We need the tread for the six driven wheels of a 25 kg sewer crawler, 1,200 a year. It sits on an aluminium hub with a plain rim 80 mm in diameter and 26 mm wide. The rim's inner face is 68 mm from the crawler's centreline.

The next wheel's axle is 140 mm away and carries the same tyre, so they mustn't touch. A steel lowering hook stands over the inner edge of each front tyre: its plate lies 68 to 73 mm from the centreline and comes within 67.7 mm of the axle's middle line. The chassis reaches 32 mm below the axle and wants at least 30 mm of air under it. The smallest pipe is 300 mm bore, so the wheel runs on a wall that slopes up outward. Expect wet concrete, grit and slime. One wheel may have to take 16 N m by itself, and the tread must not creep on the rim.

The neighbours set the diameter. Clearance asks for a radius of at least 62 mm, the 140 mm axle pitch for less than 70 and the hooks for less than 67.7, so 130 mm leaves 33 mm below the chassis, 10 mm between tyres and 2.7 mm under the hooks.

Natural rubber resists tearing on grit and bonds well to metal. It is vulcanised straight onto the hub, with no fastener to loosen. At 16 N m the bond carries 400 N over π × 80 × 26 = 6,530 mm², or 0.06 MPa.

The outer side falls away in two steps, about 14 and then 45 degrees. In a 300 mm pipe the wall slopes about 36 degrees there, so the shoulder between the two faces bears on it.

Twenty-six grooves, 5.5 mm deep, give slime somewhere to go and leave 19.5 mm of rubber beneath. They run straight across the tread, so a two-part mould opens along the axle without side slides.

CAD program (FreeCAD, mm):

```python
"""Small tyre, about its axle. z = 0 is the rim's inner face, 68 mm from the crawler's centreline, and z points outward."""

import FreeCAD as App
import Part
from FreeCAD import Vector

SMALL_D = 130
SMALL_W = 26
SMALL_LUGS = 26
SMALL_SHOULDER = 4
HUB_D = 80


def outline(points):
    """A flat face through the points."""
    return Part.Face(Part.makePolygon(points + points[:1]))


def half_section(profile):
    """A turned outline in the XZ plane, with its chamfers cut."""
    points = [Vector(p[0] / 2, 0, p[1]) for p in profile]
    section = []
    for k, (here, given) in enumerate(zip(points, profile)):
        if len(given) == 3:
            for j in (k - 1, (k + 1) % len(points)):
                section.append(here + (points[j] - here).normalize() * given[2])
        else:
            section.append(here)
    return section


def turned(profile):
    return outline(half_section(profile)).revolve(Vector(0, 0, 0), Vector(0, 0, 1), 360)


tyre = turned([(HUB_D, 0), (SMALL_D, 0, SMALL_SHOULDER), (SMALL_D, 12), (SMALL_D - 4, 20), (SMALL_D - 16, SMALL_W), (HUB_D, SMALL_W)])

groove = outline([Vector(SMALL_D / 2 + x, y, -1) for x, y in [(1, -3.4), (1, 3.4), (-5.5, 2), (-5.5, -2)]])
groove = groove.extrude(Vector(0, 0, SMALL_W + 2))
grooves = [groove.rotated(Vector(0, 0, 0), Vector(0, 0, 1), i * 360 / SMALL_LUGS) for i in range(SMALL_LUGS)]

result = tyre.cut(grooves)
Part.show(result)
```
